At the foot of a quadcopter's leg, this joint holds a 9 mm skid tube, which runs through it, and the 14 mm leg tube at right angles to it. From the crossing of the two axes, the leg's end is 7 mm up, and 3.1 mm holes in its front and back walls, 22 mm up, take M3 screws; the leg leans 17° from vertical, and the ground is 8.5 mm below the skid's axis, where foam sleeves touch first. Both tubes are used as wrapped, within 0.1 mm of their size. A hard landing presses the joint on the ground with 128 N, a snagged skid twists it about the leg with 5 N·m, and 800 a year are needed for wet and dusty sites.

Two crossing sockets with thin, even walls mould well, and PA6 with 30% glass fibre takes knocks and wet ground.

The skid's sleeve is 42 mm long and 12.5 mm across. It stays 2.25 mm off the ground until the foam gives, and then carries the landing itself, which spares the thin skid tube.

The leg's socket is 18 mm across and 22 mm deep. Both seats widen toward their mouths, the leg's from 14.16 to 14.54 mm and the skid's from 9.16 to 9.54 mm. That is draft for the slides and room for glue. A tube can be 0.1 mm over its nominal size, and the narrow ends still clear it by 0.06 mm. In seats 0.1 mm narrower it would bind there, and the leg could stop 2.3 mm short, where its holes miss the screws. The twist shears the leg's bond with only 5,000 / (7 × 970) = 0.7 MPa.

Two round ears, 9 mm across, reach out to 17 mm fore and aft. Each takes a threaded insert in a 4 mm hole with a shoulder, and its screw enters the leg's wall, so the leg stays in if the glue lets go.

CAD program (OpenSCAD, mm):

```openscad
// Tee.

$fn = 96;

CLEAR_M3 = 3.2;
INSERT_HOLE = 4;
LEAD_IN = 0.4;
SKID_D = 9;
LEG_D = 14;
LEG_START = 7;
TEE_L = 42;
TEE_D = 12.5;
TEE_SOCKET_D = 18;
TEE_H = 29;
EAR_Y = 17;  // a screw in each ear enters the leg
EAR_Z = 22;
EAR_D = 9;
eps = 0.01;

module tee_outside() {
    foot_r = TEE_D / 2 - 1.5;
    socket_r = TEE_SOCKET_D / 2;
    round_r = 4;
    slope = atan((socket_r - foot_r) / (LEG_START + 1));

    rotate_extrude()
        hull() {
            polygon([[0, 0], [foot_r, 0], [socket_r, TEE_H], [0, TEE_H]]);
            translate([socket_r - round_r, LEG_START + 1 + round_r * tan(slope / 2)])
                circle(round_r);
        }
    rotate([90, 0, 0])
        cylinder(d = TEE_D, h = TEE_L, center = true);
    translate([0, 0, EAR_Z])
        rotate([90, 0, 0])
            cylinder(d = EAR_D, h = 2 * EAR_Y, center = true);
}

// The glued seat for the leg; like the skid's, it clears a tube that is 0.1 over its size.
module tee_leg_room() {
    rotate_extrude()
        polygon([
            [0, LEG_START],
            [LEG_D / 2 + 0.08, LEG_START],
            [LEG_D / 2 + 0.27, TEE_H - LEAD_IN],
            [LEG_D / 2 + 0.27 + LEAD_IN, TEE_H],
            [LEG_D / 2 + 0.27 + LEAD_IN, TEE_H + eps],
            [0, TEE_H + eps]
        ]);
}

// The glued seat for the skid, widening toward both ends.
module tee_skid_room() {
    end_r = SKID_D / 2 + 0.27;
    rotate([90, 0, 0])
        rotate_extrude()
            polygon([
                [0, -TEE_L / 2 - eps],
                [end_r, -TEE_L / 2 - eps],
                [end_r, -TEE_L / 2],
                [SKID_D / 2 + 0.08, 0],
                [end_r, TEE_L / 2],
                [end_r, TEE_L / 2 + eps],
                [0, TEE_L / 2 + eps]
            ]);
}

// The ears' holes, each with a shoulder for its insert.
module tee_ear_holes() {
    translate([0, 0, EAR_Z]) {
        for (a = [-90, 90])
            rotate([a, 0, 0])
                translate([0, 0, EAR_Y - 4.5])
                    cylinder(d = INSERT_HOLE, h = 4.5 + eps);
        rotate([90, 0, 0])
            cylinder(d = CLEAR_M3, h = 2 * EAR_Y, center = true);
    }
}

difference() {
    tee_outside();
    tee_leg_room();
    tee_skid_room();
    tee_ear_holes();
}
```
